Design the last piece of a robot arm, which turns with the tool. Datum: tool face z = 0, z toward the arm.

- Tool side: ISO 9409-1-50-4-M6. Four M6 on Ø50 from 45°, register Ø63 h8, recess Ø31.5 H7, pin hole Ø6 H7 at radius 25, 0°.
- Arm side: a Ø61 h6 flange ends at z 30. Eight M2.5 radial threads at z 33.3, every 45° from 22.5°; slots for two Ø3 dowels at radius 27.8, 90° and 225°. The arm's fixed face is at z 37.5. A 7.5 mm rubber band closes the seam on a Ø67.6 seat and must stay against that face.
- Inside: a Ø42 circuit board on three M2 screws, Ø36.6, at 51°, 171° and 291°, with 3 mm of room below it.
- Through the side: one socket and two push buttons, all M8 × 0.5, seats up to Ø12.

It carries 3 kg and 36 N m peak torque, at IP54. Build rate: 600 yearly.

Almost every surface is round about one axis and the tool face has close fits, so the flange is turned from 6061-T6, then drilled.

Depth is the tight point. The M6 threads are 8.6 mm deep and their drill points end at about z 12, so the floor above them is at z 13. The board can sit lower, at z 10, because its Ø42.6 pocket lies inside the ring of threads. A Ø30 relief, 3 mm deeper, clears the parts under the board and leaves a closed 2 mm floor over the tool recess.

Socket and buttons share one height, z 18.5, on Ø12.7 spot faces. These fit between the tool end and the seam.

The arm end is a Ø61 collar with a 3.3 mm wall, countersunk for the radial screws. Two dowels in its ledge take 36 / (2 × 0.0278) = 650 N each. A Ø69.2 bead behind the band's seat keeps the band against the arm.

The model, in build123d:

```python
"""Tool flange."""

from math import cos, radians, sin
from types import SimpleNamespace as Sizes
from build123d import *

TOOL_LENGTH = 105
SMALL = Sizes(name="Small", screw=2.5, band=7.5, spigot=30.5, seam_screws=8, seam_screw=8, seam_z=-4.2,
              spline=25, spline_z=-1.9, spline_top=4.1, teeth=17.9, output_circle=22, output_screws=8, output_screw=12, output_seal=19,
              roller_bore=19, roller_split=25, roller_z=8.5, flange=32.5, brim_z=19.2, case_z=21.6, seat_z=31, brim_pilot=24, brim_seal=26,
              mount_circle=29.5, bolts=12, case=26.5, nose=15.5, stator=21, stator_bore=13.5, rear_circle=23.75,
              rated=10, peak=36, amps=1.6, lead="AWG22", slip_thick=0.2, slip_newtons=25)
FIT = 0.02
LEAD = 0.4
TURNING_GAP = 0.7
BAND_WALL = 1.2
DOWEL = 3
DOWEL_HOLE = 4.8
DOWEL_INSET = 2.7
DOWEL_ANGLES = [90, 225]
DOWEL_TIGHT = 0.02
WRIST = Sizes(name="Wrist", gear=SMALL, r=35, output=67.5, port=42.5, seam=30.5, top=54, recess=24.5,
              blend=3, screw_circle=29.3, cap_screws=(30, 20, 20))
LEDGE = 6
TOOL_CIRCLE, TOOL_REGISTER, TOOL_RECESS, TOOL_PIN, TOOL_ANGLES = 25, 31.5, 15.75, 6, [45, 135, 225, 315]
TOOL_SEAM = TOOL_LENGTH - WRIST.output
TOOL_BODY, TOOL_STEP, TOOL_FLOOR, TOOL_BOARD, TOOL_BOARD_Z, TOOL_BOARD_CIRCLE = 33.8, 5, 13, 21, 10, 18.3
TOOL_BOARD_ANGLES, BUTTON_ANGLES, PLUG_ANGLE, FITTING_Z, FITTING_FACE, FITTING_SEAT = [51, 171, 291], [-9, 231], 111, 18.5, 32, 12.7
TOOL_RELIEF = 15
TOOL_BEAD, TOOL_BEAD_WIDTH = 34.6, 2  # keeps the band against the housing
PITCH = {2: 0.4, 2.5: 0.45, 3: 0.5, 4: 0.7, 6: 1, 8: 0.5, 16: 1.5}
CLEAR = {2: 2.2, 2.5: 2.9, 3: 3.4, 4: 4.5, 6: 6.6}
SUNK, UNREAMED = 0.2, 0.6  # a countersunk head below a round face; what a reamer leaves of a blind hole
UP = (Align.CENTER, Align.CENTER, Align.MIN)


def polar(r, angle, z=0):
    return (r * cos(radians(angle)), r * sin(radians(angle)), z)


def broken(points):
    """An outline of (r, z) or (r, z, chamfer), with its chamfers cut."""
    out = []
    for k, p in enumerate(points):
        here = Vector(p[0], p[1])
        for q in (points[k - 1], points[(k + 1) % len(points)]) if len(p) > 2 else (None,):
            v = here + (Vector(q[0], q[1]) - here).normalized() * p[2] if q else here
            out.append((round(v.X, 4), round(v.Y, 4)))
    return out


def half_section(points, plane=Plane.XZ):
    with BuildSketch(plane) as sketch:
        with BuildLine():
            Polyline(*broken(points), close=True)
        make_face()
    return sketch.sketch


def facing(r, angles, z, way=1):
    """Mouths of holes on a bolt circle, in a face that looks up or down."""
    return [Plane(polar(r, a, z), x_dir=polar(1, a), z_dir=(0, 0, way)).location for a in angles]


def radial(r, angles, z):
    return [Plane(polar(r, a, z), x_dir=(0, 0, 1), z_dir=polar(1, a)).location for a in angles]


def drilled(places, d, depth, sink=0, flat=False, ream=False, slot=None):
    return Sizes(places=places, d=d, depth=depth, sink=sink, flat=flat, ream=ream, slot=slot, tap=0)


def tapped(places, d, depth, drill_depth=0):
    return Sizes(places=places, d=round(d - PITCH[d], 2), depth=drill_depth or depth + 2 * PITCH[d], sink=0, flat=False, ream=False,
                 slot=None, tap=d, tap_depth=depth)


def hole_shape(h):
    """What a hole takes away, from its mouth down: countersink, thread or slot, shank, drill point."""
    r = h.d / 2
    mouth = [(r, 1)]
    if h.tap:
        mouth = [(h.tap / 2, 1), (h.tap / 2, -h.tap_depth), (r, -h.tap_depth)]
    if h.sink:
        mouth = [(h.sink / 2 + 1, 1), (r, r - h.sink / 2)]
    if h.ream:
        mouth, r = [(r, 1), (r, UNREAMED - h.depth), (r - 0.1, UNREAMED - h.depth)], r - 0.1
    with BuildPart() as tool:
        revolve(half_section([(0, 1), *mouth, (r, -h.depth), (0, -h.depth - (0 if h.flat else 0.3 * h.d))]), Axis.Z)
        if h.slot:
            with BuildSketch(Plane.XY.offset(-h.slot.depth)):
                SlotOverall(h.slot.length, h.slot.width)
            extrude(amount=h.slot.depth + 1)
    return tool.part


def cut_holes(holes):
    for h in holes:
        shape = hole_shape(h)
        with Locations(*h.places):
            add(shape, mode=Mode.SUBTRACT)


def doweled(places, tight=0):
    return drilled(places, DOWEL - tight, DOWEL_HOLE, ream=True)


def seam_angles(g):
    return [360 / g.seam_screws * (k + 0.5) for k in range(g.seam_screws)]


def seam_dowels(g, seam, z, way=1):
    return [seam * at for at in facing(g.spigot - DOWEL_INSET, DOWEL_ANGLES, z, way)]


def collar_holes(size, seam):
    """Radial screws under the band draw the thin collar down on the spigot; two dowels in the ledge take the torque."""
    g = size.gear
    places = [seam * at for at in radial(size.r - BAND_WALL, seam_angles(g), g.seam_z)]
    return [drilled(places, CLEAR[g.screw], size.r - g.spigot, sink=2.24 * g.screw + 2 * SUNK),
            doweled(seam_dowels(g, seam, -g.band), DOWEL_TIGHT)]


def tool_flange_profile():
    top, ledge, room = TOOL_SEAM - TURNING_GAP, TOOL_SEAM - SMALL.band, SMALL.spigot - LEDGE
    return [(0, TOOL_STEP), (TOOL_RECESS, TOOL_STEP), (TOOL_RECESS, 0, LEAD), (TOOL_REGISTER - FIT, 0, 0.6),
            (TOOL_REGISTER - FIT, TOOL_STEP), (TOOL_BODY, TOOL_STEP, 1), (TOOL_BODY, ledge - TOOL_BEAD_WIDTH),
            (TOOL_BEAD, ledge - TOOL_BEAD_WIDTH, 0.5), (TOOL_BEAD, ledge), (TOOL_BODY, ledge), (TOOL_BODY, top), (SMALL.spigot, top, LEAD),
            (SMALL.spigot, ledge), (room, ledge), (room, TOOL_FLOOR), (TOOL_BOARD + 0.3, TOOL_FLOOR),
            (TOOL_BOARD + 0.3, TOOL_BOARD_Z), (TOOL_RELIEF, TOOL_BOARD_Z), (TOOL_RELIEF, TOOL_BOARD_Z - 3), (0, TOOL_BOARD_Z - 3)]


def tool_flange_holes():
    return [tapped(facing(TOOL_CIRCLE, TOOL_ANGLES, 0, -1), 6, 8.6),
            drilled(facing(TOOL_CIRCLE, [0], 0, -1), TOOL_PIN, 7, ream=True),
            tapped(facing(TOOL_BOARD_CIRCLE, TOOL_BOARD_ANGLES, TOOL_BOARD_Z), 2, 5.2),
            tapped(radial(FITTING_FACE, [PLUG_ANGLE, *BUTTON_ANGLES], FITTING_Z), 8, 5.5, drill_depth=9),
            *collar_holes(WRIST, Pos(0, 0, TOOL_SEAM))]


with BuildPart() as part:
    revolve(half_section(tool_flange_profile()), Axis.Z)
    with Locations(*radial(FITTING_FACE, [PLUG_ANGLE, *BUTTON_ANGLES], FITTING_Z)):  # spot faces
        Cylinder(FITTING_SEAT / 2, 3, align=UP, mode=Mode.SUBTRACT)
    cut_holes(tool_flange_holes())

result = part.part
```
